- Carries a blower's motor and divides its dry room from the wet air round the fan.
- Datum: motor axis, at the underside of the impeller's back disc; up is positive, bearings from the front.
- Motor: 1.3 kg, 84 mm across, seated at +11 on four M4 screws at 32 mm radius, on the diagonals; a 26 mm spigot points down.
- Impeller: this part may not come below +6 within 66 mm radius.
- Casing below, cover above: both 224 mm across, the casing's edge at +36. 4.2 mm screws pass at radius 102, bearings 0, ±78 and ±128°, and end in this part 39 mm each side, 133 mm behind.
- Spiral wall: part of the casing, round the fan, up to +36 and 1.75 mm thick there. Its radius is 72 mm at bearing 155°, 76.5 at 100°, 81 at 45°, 88 at -45° and 96 at -128°. At 105° it has a notch from +6.3 up, 13.4 mm wide at its foot, for a drain from this part; the casing's floor outside the wall has a 4 mm drain hole.
- Outlet: the casing's rear duct, 58 mm outside, axis at +36, is open on top up to 162 mm back.
- Baffle: a tube of 44 to 46 mm radius stands round the motor. Its lower edge is at +21, with four notches on the diagonals, 4 mm deep, 2.4 mm wide at the edge and 2.3 mm at their tops, by which it is carried.
- The vacuum's lid holds the head by two lips, 35 to 49 mm each side, 153 to 162 mm back, undersides at 53.6 at 157 mm, rising rearward by 15°; 40 N each.
- Drips enter from above; the motor runs hot.
- 150,000 a year.

Heat, the motor's weight and the lifting load meet in this part, so it is flame-retardant PBT with 30% glass, which stays stiff when hot. It is injection-moulded.

The motor sits in a cup of 56 mm radius with a 3 mm floor, whose underside is at +8, clear of the impeller. The cup's wall goes on up to +50 as a kerb, 11.5 mm above the plate, so drips on the plate cannot run in. Water that does get in leaves by a gutter and a 5 mm hole at 82 mm radius.

Four ribs in the cup carry the baffle and leave room beneath it for air to turn.

At the rear a half-round neck roofs the open duct and laps its closed part by 9 mm. Beside it stand two toes, 3.5 mm thick, with tops sloped by 15° to match the lips. A tongue round the underside enters the casing and locates it.

CAD program (FreeCAD, mm):

```python
"""Motor plate."""

import math
import FreeCAD as App
import Part
from FreeCAD import Vector

WALL = 2.5
PILOT_42 = 3.3
CLEAR_42 = 4.6
TOE_Y = 157
TOE_Z = 53
TOE_SLOPE = 15
HEAD_R = 112
HEAD_FLOOR = -25
SEAM = 36
MOTOR_Z = 11
HEAD_SCREWS, HEAD_SCREW_R = (0, 78, -78, 128, -128), 102
OUTLET_D = 58
EAR = [(46, 90), (46, 141), (33, 144), (33, 171), (-33, 171), (-33, 144), (-46, 141), (-46, 90)]
EAR_SCREWS = [(39, 133), (-39, 133)]
SCROLL = [(155, 72), (100, 76.5), (45, 81), (-45, 88), (-128, 96)]  # bearing and radius, from the cut-off on
CUP_R = 56
KERB_Z = 50
GUTTER = 105
GUTTER_HOLE_R = 82
BAFFLE_LOW = 21
MOTOR_SCREW_R = 32
COVER_Z = SEAM + WALL

ORIGIN = Vector(0, 0, 0)
UP = Vector(0, 0, 1)


def slope(degrees):
    return math.tan(math.radians(degrees))


def polar(bearing, r, z=0):
    angle = math.radians(bearing - 90)
    return Vector(r * math.cos(angle), r * math.sin(angle), z)


def polygon(points):
    return Part.makePolygon(points + [points[0]])


def prism(points, direction):
    return Part.Face(polygon(points)).extrude(direction)


def rectangle(x, y, z, length, width):
    """A rectangle centred on x, y."""
    a, b = length / 2, width / 2
    return polygon([
        Vector(x - a, y - b, z),
        Vector(x + a, y - b, z),
        Vector(x + a, y + b, z),
        Vector(x - a, y + b, z),
    ])


def block(x, y, length, width, z0, z1, degrees):
    """A block with sharp corners that narrows toward z1."""
    inset = 2 * (z1 - z0) * slope(degrees)
    return Part.makeLoft(
        [rectangle(x, y, z0, length, width), rectangle(x, y, z1, length - inset, width - inset)], True, True
    )


def rounded(core, r, height, degrees):
    """The core outline grown by r, extruded along z; it narrows away from the core."""
    start = core.makeOffset2D(r)
    end = core.makeOffset2D(r - abs(height) * slope(degrees))
    end.translate(Vector(0, 0, height))
    return Part.makeLoft([start, end], True, True)


def tangent_arc(edge, end):
    """An arc that continues the edge smoothly to the end point."""
    start = edge.valueAt(edge.LastParameter)
    chord = end - start
    middle = edge.tangentAt(edge.LastParameter) + chord * (1 / chord.Length)
    return Part.Arc(start, start + middle * (chord.Length / middle.dot(middle)), end).toShape()


def casing_body(w):
    """The top 2.5 mm of the casing's head, moved in by w."""
    lean = math.atan2(2, SEAM - HEAD_FLOOR)
    r = HEAD_R - w / math.cos(lean)
    body = Part.makeCone(r - WALL * math.tan(lean), r, WALL, Vector(0, 0, SEAM - WALL))
    # flutes for the screws
    core = polygon([
        Vector(x, y, SEAM - WALL) for x, y in [(97.5, -5.5), (120, -7), (120, 7), (97.5, 5.5)]
    ]).makeOffset2D(-5)
    flute = rounded(core, 5 + w * (1 + slope(0.6)), WALL + 1, 0.6)
    for bearing in HEAD_SCREWS:
        body = body.cut(flute.rotated(ORIGIN, UP, bearing - 90))
    return body


def scroll(play=0):
    """The spiral wall that collects the fan's air."""
    points = [polar(a, r, HEAD_FLOOR + 1) for a, r in SCROLL]
    first = Part.Arc(points[0], points[1], points[2]).toShape()
    second = tangent_arc(first, points[3])
    third = tangent_arc(second, points[4])
    return rounded(Part.Wire([first, second, third]), 1.45 + play, SEAM - HEAD_FLOOR - 1, 0.55)


def basin(z0, z1, w=0):
    """The motor's cup and the gutter that drains it, moved in by w; they narrow toward z1."""
    height = abs(z1 - z0)
    cup = Part.makeCone(
        CUP_R - w, CUP_R - w - height * slope(1), height, Vector(0, 0, z0), Vector(0, 0, z1 - z0)
    )
    u0, u1 = 42, GUTTER_HOLE_R + 7
    core = rectangle((u0 + u1) / 2, 0, z0, u1 - u0 - 8, 14 - 8)
    gutter = rounded(core, 4 - w, z1 - 1.5 * (z1 < z0) - z0, 1)
    return cup.fuse(gutter.rotated(ORIGIN, UP, GUTTER - 90))


def neck_body(w):
    """The round neck of the outlet, moved in by w."""
    r = OUTLET_D / 2 + 0.2 + WALL
    a = Vector(0, 171, SEAM)
    b = Vector(0, 70 + w, SEAM)
    c = Vector(0, 70 + w, SEAM + 28 - r)
    d = Vector(0, 98, SEAM + w - r)
    e = Vector(0, 171, SEAM + w - r)
    end = Part.LineSegment(b, c).toShape()
    profile = Part.Wire([
        Part.LineSegment(a, b).toShape(),
        end,
        tangent_arc(end, d),
        Part.LineSegment(d, e).toShape(),
        Part.LineSegment(e, a).toShape(),
    ])
    return Part.Face(profile).revolve(Vector(0, 0, SEAM), Vector(0, 1, 0), 360)


panel = Part.Face(rectangle(0, 134, SEAM + 10, 46, 26).makeOffset2D(3)).extrude(Vector(0, 0, 24))
panel = panel.cut(neck_body(0.6))

toes = block(0, TOE_Y + 1.75, 88, 3.5, SEAM, TOE_Z + 2, 0.6)
toes = toes.cut(
    prism(
        [
            Vector(-50, TOE_Y - 1, TOE_Z - slope(TOE_SLOPE)),
            Vector(-50, TOE_Y + 5, TOE_Z + 5 * slope(TOE_SLOPE)),
            Vector(-50, TOE_Y + 5, TOE_Z + 10),
            Vector(-50, TOE_Y - 1, TOE_Z + 10),
        ],
        Vector(100, 0, 0),
    )
)
for side in (1, -1):
    corners = [(33 * side, SEAM), (46 * side, SEAM), (46 * side, 47), (34.5 * side, 43)]
    toes = toes.cut(prism([Vector(x, TOE_Y - 1, z) for x, z in corners], Vector(0, 5.5, 0)))

# tongue that enters the casing
tongue = (
    casing_body(WALL + 0.2)
    .cut(casing_body(WALL + 2.2))
    .common(Part.makeBox(240, 210, 2.5, Vector(-120, -120, SEAM - 2.5)))
    .cut(scroll(0.3))
)

ear = prism([Vector(x, y, SEAM) for x, y in EAR], Vector(0, 0, WALL))
ear = ear.makeFillet(3, [edge for edge in ear.Edges if 140 < edge.CenterOfMass.y < 142])

plate = neck_body(0)
for y in (155, 166):
    plate = plate.fuse(Part.makeTorus(OUTLET_D / 2 + WALL, 1.5, Vector(0, y, SEAM), Vector(0, 1, 0)))
plate = plate.common(Part.makeBox(400, 400, 100, Vector(-200, -200, SEAM)))
for piece in (
    Part.makeCylinder(HEAD_R, WALL, Vector(0, 0, SEAM)),
    ear,
    toes,
    tongue,
    basin(SEAM, MOTOR_Z - 3),
    basin(COVER_Z, KERB_Z),  # the kerb keeps drips out of the cup
):
    plate = plate.fuse(piece)
plate = plate.cut(basin(KERB_Z, MOTOR_Z, 2.3))
plate = plate.cut(Part.makeCylinder(2.5, MOTOR_Z, polar(GUTTER, GUTTER_HOLE_R)))

# baffle seats
seat = block((42.5 + CUP_R - 2) / 2, 0, CUP_R - 2 - 42.5, 2.2, MOTOR_Z - 1, BAFFLE_LOW + 4, 0.6)
for angle in (45, 135, 225, 315):
    plate = plate.fuse(seat.rotated(ORIGIN, UP, angle))

plate = plate.cut(neck_body(WALL)).cut(panel)
plate = plate.cut(Part.makeCylinder(26.3 / 2, 3, Vector(0, 0, MOTOR_Z - 3)))
for bearing in (45, 135, 225, 315):
    plate = plate.cut(Part.makeCylinder(4.5 / 2, 3, polar(bearing, MOTOR_SCREW_R, MOTOR_Z - 3)))
for bearing in HEAD_SCREWS:
    plate = plate.cut(Part.makeCylinder(CLEAR_42 / 2, WALL, polar(bearing, HEAD_SCREW_R, SEAM)))
for x, y in EAR_SCREWS:
    height = SEAM + 20.5 - COVER_Z
    plate = plate.fuse(Part.makeCone(9.2 / 2, 9.2 / 2 - height * slope(1), height, Vector(x, y, COVER_Z)))
    r = (PILOT_42 + 0.2) / 2
    plate = plate.cut(Part.makeCone(r, r - 18.5 * slope(0.6), 18.5, Vector(x, y, SEAM)))

result = plate.removeSplitter()
Part.show(result)
```
